A jointed arm that carries a workshop's dust hose is hung from two shelves on a timber-lined wall. This part fastens their near end, and the upright bracket under them, to the wall.

Heights are above the floor; sideways sizes are from the bracket's middle, positive toward the shelves' far end.

- The bracket and both shelves are 12 mm MDF. Their back edges end 8 in front of the wall and are to be glued.
- The bracket stands from 885 to the upper shelf.
- The shelves' mid-heights are 1128 and 1288. The lower starts at +2, the upper at -12; both run on past +550, where another wall fixing begins.
- Load: 80 N down, and a tipping moment of 55 N m away from the wall.
- Wood screws 4 x 50 are available, with 8 mm heads.

One per machine, 1,000 a year; dry room.

Tipping rules this part: the arm tries to pull its top off the wall. So the bar is tall, 595 from 795 to 1390, with a screw beyond each end of the joints, at 840 and 1345. Turning about its lower edge, the bar loads the upper screw with 55,000 / 550 = 100 N, and the screw has 38 mm in the wall.

I rout it from 12 mm MDF, the same board as its neighbours. As their edges end 8 from the wall, they enter the bar by 4. Grooves 4 deep and 12.3 wide take them. They locate all three boards for gluing, and carry the downward load on wood and not on the glue alone.

The bar is 90 wide, so each shelf has 35 mm of groove beyond the bracket. All grooves and countersinks are on the front, and are cut in one set-up. The ends are rounded, and the bar is painted.

The model, in CadQuery:

```python
"""Wall bar, with its back on the wall at z = 0. y is the height above the floor; x points toward the shelves' far end, and the bracket's middle is at x = -5."""

import math

import cadquery as cq

BOTH = (1, -1)
WOOD_HOLE = 4.5
WOOD_HEAD = 8
WASHER_T = 1
ARM_Z = 1208
LINK_T = 6
LINK_PLAY = WASHER_T + 0.1
LINK_ROOM = [174 - 2 * k * (LINK_T + LINK_PLAY) for k in range(4)]
SHELF_T = 12
SHELF_Y = (-17, 1190)
GROOVE = 4
SHELF_ROOM = LINK_ROOM[0] - 2 * (SHELF_T + LINK_PLAY)  # the first link straddles the shelves
WALL_BAR, BAR_Z = (-54, 36), (795, 1390)
GUSSET_Y = -5
GUSSET_Z = 885
WALL_SCREW_INSET = 45


def grooves_in(board, lines, top, width, depth):
    """Round-ended grooves, from end to end of what stands in them."""
    for (ax, ay), (bx, by) in lines:
        length = math.hypot(bx - ax, by - ay) + width
        angle = math.degrees(math.atan2(by - ay, bx - ax))
        groove = (
            cq.Workplane("XY", origin=((ax + bx) / 2, (ay + by) / 2, top))
            .slot2D(length, width, angle)
            .extrude(-depth)
        )
        board = board.cut(groove)
    return board


SHELF_Z = (ARM_Z - SHELF_ROOM / 2, ARM_Z + SHELF_ROOM / 2)
GROOVE_W = SHELF_T + 0.3
SHELF_LINES = [z + s * SHELF_T / 2 for z, s in zip(SHELF_Z, (-1, 1))]
BAR_GROOVES = [((GUSSET_Y, GUSSET_Z), (GUSSET_Y, SHELF_LINES[1])), *[((y, z), (WALL_BAR[1], z)) for y, z in zip((GUSSET_Y, SHELF_Y[0]), SHELF_LINES)]]
BAR_SCREWS = [(sum(WALL_BAR) / 2, z + s * WALL_SCREW_INSET) for z, s in zip(BAR_Z, BOTH)]

board = (
    cq.Workplane("XY", origin=(WALL_BAR[0], BAR_Z[0], 0))
    .box(WALL_BAR[1] - WALL_BAR[0], BAR_Z[1] - BAR_Z[0], SHELF_T, centered=False)
    .edges("|Z")
    .fillet(44)
)
board = grooves_in(board, BAR_GROOVES, SHELF_T, GROOVE_W, GROOVE)

# Clearance holes with 90 degree seats
result = (
    board.copyWorkplane(cq.Workplane("XY", origin=(0, 0, SHELF_T)))
    .pushPoints(BAR_SCREWS)
    .cskHole(WOOD_HOLE, WOOD_HEAD, 90)
)
```
